A handle shaft, 17.9 mm in diameter, passes through the 1.5 mm steel end wall of a switch case, and that wall is far too thin to guide it. Please design its bearing.

Take the wall's outer face as zero and inward as positive. The wall has a 22.2 mm hole. Behind it lies a 3 mm steel frame with the same hole, which this part should centre. A plate on the shaft runs with its face at +5.5 mm. Outside, the handle's inner face is at −30 mm, with a spring washer between that works at 1.5 mm thick and 26 mm outside diameter.

A toggle spring loads the shaft sideways with up to 365 N at +22 mm. The shaft turns 100 degrees, a few times a week, and gets grease. The part is fixed to the wall before painting. 4,000 a year.

The side load hangs 22 mm inside the wall and so tries to tip the bearing: 365 N x 22 mm is 8 N m. I give the bush a flange 48 mm across and 3 mm thick, welded to the wall at its rim. Over that width the couple is only about 170 N.

Everything is round, so it is turned in S235, which welds well, and the bore is reamed to 18 mm. It runs from −28.5 to +5.5 mm. Those 34 mm guide the shaft over nearly twice its diameter, and the two ends face the washer and the plate.

Outside the wall the barrel is 26 mm, to match the washer. A 22 mm spigot passes through wall and frame with 0.1 mm a side and centres both. The outer edges of both ends have 0.5 mm chamfers.

As the bush is painted with the wall, its bore is plugged and its spigot capped first, with silicone masks that stand the oven. The shaft has only 0.05 mm a side in the bore and the frame 0.1 mm on the spigot; a powder coat of 0.06 to 0.08 mm would keep the shaft out and leave the frame hardly any play. Bore and spigot so stay bare steel, and are greased as soon as the masks come off.

The part in FreeCAD (millimetres):

```python
"""Handle bush."""

import FreeCAD as App
import Part
from FreeCAD import Vector

HEAVY = 3
HANDLE_X = -33
SHAFT = 18
BUSH = 26
BUSH_FLANGE = 48
BUSH_SPIGOT = 22
WAVE_WASHER = 1.5
DRIVE_X = 5.5


def turned(profile):
    points = [Vector(r, 0, z) for r, z in profile]
    face = Part.Face(Part.makePolygon(points + points[:1]))
    return face.revolve(Vector(0, 0, 0), Vector(0, 0, 1), 360)


# Painted with the wall: bore plugged and spigot capped, as their fits leave no room for a powder coat
bore, outer, inner = SHAFT / 2, HANDLE_X + HEAVY + WAVE_WASHER, DRIVE_X
bush = turned([(bore, outer), (BUSH / 2 - 0.5, outer), (BUSH / 2, outer + 0.5), (BUSH / 2, -HEAVY),
               (BUSH_FLANGE / 2, -HEAVY), (BUSH_FLANGE / 2, 0), (BUSH_SPIGOT / 2, 0),
               (BUSH_SPIGOT / 2, inner - 0.5), (BUSH_SPIGOT / 2 - 0.5, inner), (bore, inner)])

result = bush
Part.show(result)
```
